This latch keeps a breaker closed until a half shaft lets it go. Datum: its own shaft's axis, front view, 0° to the right, anticlockwise positive.

- Shaft 14 mm, turning with the latch.
- A prop hangs behind the latch on a pin with a 9 mm seat, 18 mm out at 131.5°. It pushes with 1.8 kN, 4 kN at most (estimate, to be tested), on a line 3 mm off the axis, which turns the latch anticlockwise.
- Half shaft: 16 mm thick, axis 51.2 mm out at −27.3°, with a notch 10 mm wide. The notch's edge holds the latch, 49.7 mm out at −36°. After 10° of turn it is 51.1 mm out and must free the latch. The returning latch has to push the half shaft aside.
- A fixed post with a 10 mm rubber sleeve, 27 mm out at 104°, ends the swing at 0 and 12°.

Greased, 2,000 operations; 2,000 latches a year.

The release has to be light although the prop pushes hard. Its line passes only 3 mm from the axis, and the tail is about 50 mm long: 1.8 kN × 3 / 50 = 0.11 kN on the half shaft.

The tail ends 50.9 mm out. It overlaps the notch's edge by 1.2 mm at rest and slips free within 10° of turn. Behind the tip it is bevelled, so that it turns the half shaft aside on its way back.

The latch is 8 mm thick, 2 mm less than the notch. A short slot, 10.5 mm wide, goes round the sleeved post, so one post stops the swing both ways.

The tail's edge slides under load, hence 16MnCr5, milled and case-hardened, then zinc plated. It is baked within four hours of plating, below its tempering temperature, because hydrogen can crack a hard case that the press fit keeps in tension. The tail is milled from the seats of shaft and prop pin, because its reach decides the overlap. The hub keeps 6 mm round the bore, which is pressed onto the shaft. The prop's pin is riveted into a countersink in front.

The model, in build123d:

```python
"""Trip latch. x lies along its tail. It carries the prop's pin, and its slot goes round the padded stop."""

import math
from build123d import *

def polar(r, angle, origin=(0, 0)):
    return origin[0] + r * math.cos(math.radians(angle)), origin[1] + r * math.sin(math.radians(angle))


def turned(point, angle, origin=(0, 0)):
    """Where a point lies, of a piece that stands at origin and is turned by angle."""
    return polar(point[1], angle + 90, polar(point[0], angle, origin))


def local(point, origin, angle=0):
    return turned((point[0] - origin[0], point[1] - origin[1]), -angle)


def way(start, end):
    return math.degrees(math.atan2(end[1] - start[1], end[0] - start[0]))


def slant(side, hypotenuse):
    return math.degrees(math.asin(side / hypotenuse))


MAIN = (-51, 167)
TRIP_LATCH = (-44.5, 90.5)
TRIP_SHAFT = (1, 67)
LEVER_T = 8
CAM_ROLLER_PIN = 9
RIVET_SINK = 1.2
LATCH_BORE = 14
STROKE = 40
HALF_R = 8
TAIL_W, LATCH_WEB = 4.75, 6
STOP_TIP = 6
TRIP_REACH = math.dist(TRIP_LATCH, TRIP_SHAFT)
TRIP_TAIL = way(TRIP_LATCH, TRIP_SHAFT) - slant(HALF_R + 0.4, TRIP_REACH)
CATCH_R = 38
CATCH_WAY = way(MAIN, TRIP_LATCH) - 90 + slant(CATCH_R, math.dist(MAIN, TRIP_LATCH))
CATCH, CATCH_ROLLER = (polar(CATCH_R, CATCH_WAY + turn, MAIN) for turn in (0, STROKE))  # places of the roller that loads the prop: breaker closed, and open
PROP = polar(18, way(TRIP_LATCH, CATCH) + 7, TRIP_LATCH)
TRIP_STOP_R, TRIP_STOP_WAY, TRIP_SWING, STOP_SLEEVE = 27, 104, 12, (STOP_TIP, 10, LEVER_T)  # a padded post in a slot ends the latch's swing both ways
CUT = Mode.SUBTRACT


def outline(*points, mode=Mode.ADD):
    """Polygon in the open sketch; a third number rounds that corner."""
    with BuildSketch() as shape:
        with BuildLine():
            Polyline(*[p[:2] for p in points], close=True)
        make_face()
        for p in points:
            if len(p) > 2:
                fillet(shape.vertices().sort_by_distance((p[0], p[1], 0))[0], p[2])
    face = shape.sketch.face()
    add(face if face.normal_at().Z > 0 else -face, mode=mode)


def arm(*bosses, mode=Mode.ADD):
    """Circles (centre, radius) in the open sketch, each joined to the next by its tangents."""
    for (a, ra), (b, rb) in zip(bosses, bosses[1:]):
        along, side = way(a, b), 90 - slant(ra - rb, math.dist(a, b))
        with BuildSketch() as web:
            with BuildLine():
                Line(polar(ra, along - side, a), polar(rb, along - side, b))
                ThreePointArc(polar(rb, along - side, b), polar(rb, along, b), polar(rb, along + side, b))
                Line(polar(rb, along + side, b), polar(ra, along + side, a))
                ThreePointArc(polar(ra, along + side, a), polar(-ra, along, a), polar(ra, along - side, a))
            make_face()
        add(web.sketch, mode=mode)


def holes(d, *places):
    with Locations(*places):
        Circle(d / 2, mode=CUT)


def rivet_seats(d, face, side, *places):
    """Holes for riveted pins, countersunk in the face at that height, which looks the way (1 or -1) of side."""
    with Locations(*[Plane((*place, face), z_dir=(0, 0, side)) for place in places]):
        CounterSinkHole(d / 2, d / 2 + RIVET_SINK, counter_sink_angle=90)


def rounded_roots(radius):
    """Rounds every inside corner of the open sketch's outline."""
    offset(amount=radius)
    offset(amount=-radius)


def latch_tail(hub, reach):
    """Hub and tail along x. The edge y = 0 rests on the half shaft; the bevel behind the tip turns the half shaft aside on the way back."""
    Circle(hub / 2)
    outline((0, -TAIL_W), (reach - 2.2, -TAIL_W), (reach - 0.3, 0), (reach - 12, 0), (0, 10))


hinge, slot = local(PROP, TRIP_LATCH, TRIP_TAIL), [polar(TRIP_STOP_R, TRIP_STOP_WAY - TRIP_TAIL - turn) for turn in (0.5, TRIP_SWING - 0.5)]
room = STOP_SLEEVE[1] / 2 + TRIP_STOP_R * math.radians(0.5)
with BuildPart() as latch:
    with BuildSketch():
        latch_tail(LATCH_BORE + 2 * LATCH_WEB, TRIP_REACH)
        arm(((0, 0), 12), (hinge, 9), *[(end, room + 3.5) for end in slot], ((0, 0), 9))
        rounded_roots(4)
        arm(*[(end, room) for end in slot], mode=CUT)
        holes(LATCH_BORE, (0, 0))
    extrude(amount=LEVER_T)
    rivet_seats(CAM_ROLLER_PIN, LEVER_T, 1, hinge)

result = latch.part
```
